An ROV's fairing is made of two plastic shells that meet in a lengthwise seam along the crown and down both ends. Inside it, foam floats push upward with about 190 N in all. Design the inner member under the seam: it receives the shells' screws and keeps the floats down.

Seen from the side, the shells' inner face is straight for 416 mm, then bends down at each end with a 126 mm radius through 102 degrees, and runs on straight. The floats reach to 122 mm radius; the front one is cut off 60 mm short of its nose, which leaves 600 mm of foam in all.

Three M8 studs come up through the crown, at the middle and 200 mm to either side, out of pillars that end at the floats' top. M5 screws come in pairs, 9.5 mm either side of the seam: 57 degrees round each bend, and 65 mm below its end. Fresh water, two a year.

Between floats and shells there are 4 mm, so this is a 3 mm strip of 316, laser-cut flat with its holes, then rolled to a 122 mm inside radius and passivated. No tool is needed for two pieces.

At 28 mm wide it takes both rows of screws, with 2 mm of steel outside each thread. The M5 holes are tapped in the strip itself, as nobody can hold a nut inside the closed fairing. The legs run 86 mm past the bends, 21 mm beyond the last screws.

Three 9 mm holes pass the studs, and the strip rests on the pillars' tops, so the nuts clamp it down without crushing foam.

The floats' lift, spread over 600 mm, is 0.31 N/mm. On the 130 mm beyond the rear stud that makes 2.6 N m. Across the stud's hole 19 x 3 mm remains, so the stress is about 93 MPa, which 316 carries.

The model, in CadQuery:

```python
"""Backing strap. Lies under the seam, takes the shells' screws and holds the floats down.

y runs along the seam and z up; the origin is 520 mm below the strip's inner face at the middle stud.
"""

from math import cos, radians, sin
import cadquery as cq

CLEAR = {2.5: 2.9, 3: 3.4, 4: 4.5, 5: 5.5, 6: 6.6, 8: 9, 10: 11, 16: 16.5, 20: 20.5}
HALF_RUN = 208
CROWN_Z = 398
LEAN = 12
STUD_PITCH = 200
STRAP_LEG = 86
BACKING_W = 28
BACKING_T = 3
BACKING_R = 122
SCREW_X, NOSE_ANGLE, END_SCREW = 9.5, 57, 65
RIGHT = (1, 0, 0)
SIDES = (-1, 1)


def polar(r, angle):
    return r * cos(radians(angle)), r * sin(radians(angle))


def on_bend(s, r, angle):
    """A point of the bend of radius r on the side s."""
    y, z = polar(r, angle)
    return s * (HALF_RUN + y), CROWN_Z + z


def on_leg(s, r, down):
    """A point of the leaning side, the distance down below the bend of radius r."""
    y, z = on_bend(s, r, -LEAN)
    return y - s * down * sin(radians(LEAN)), z - down * cos(radians(LEAN))


r = BACKING_R
thickness = BACKING_T
width = BACKING_W
screw_hole = 5

outer = r + thickness
middle = (90 - LEAN) / 2
strip = (
    cq.Workplane("YZ")
    .moveTo(*on_leg(-1, outer, STRAP_LEG))
    .lineTo(*on_bend(-1, outer, -LEAN))
    .threePointArc(on_bend(-1, outer, middle), (-HALF_RUN, CROWN_Z + outer))
    .lineTo(HALF_RUN, CROWN_Z + outer)
    .threePointArc(on_bend(1, outer, middle), on_bend(1, outer, -LEAN))
    .lineTo(*on_leg(1, outer, STRAP_LEG))
    .lineTo(*on_leg(1, r, STRAP_LEG))
    .lineTo(*on_bend(1, r, -LEAN))
    .threePointArc(on_bend(1, r, middle), (HALF_RUN, CROWN_Z + r))
    .lineTo(-HALF_RUN, CROWN_Z + r)
    .threePointArc(on_bend(-1, r, middle), on_bend(-1, r, -LEAN))
    .lineTo(*on_leg(-1, r, STRAP_LEG))
    .close()
    .extrude(width / 2, both=True)
)

studs = (
    cq.Workplane("XY", origin=(0, 0, CROWN_Z + r))
    .rarray(1, STUD_PITCH, 1, 3)
    .circle(CLEAR[8] / 2)
    .extrude(2 * thickness, both=True)
)
strip = strip.cut(studs)

# The strap's screws, each pointing outward: four pairs
for s in SIDES:
    spots = (
        (on_bend(s, r, 90 - NOSE_ANGLE), polar(1, 90 - NOSE_ANGLE)),
        (on_leg(s, r, END_SCREW), polar(1, -LEAN)),
    )
    for (y, z), n in spots:
        screws = (
            cq.Workplane(cq.Plane(origin=(0, y, z), xDir=RIGHT, normal=(0, s * n[0], n[1])))
            .pushPoints([(x * SCREW_X, 0) for x in SIDES])
            .circle(screw_hole / 2)
            .extrude(2 * thickness, both=True)
        )
        strip = strip.cut(screws)

result = strip
```
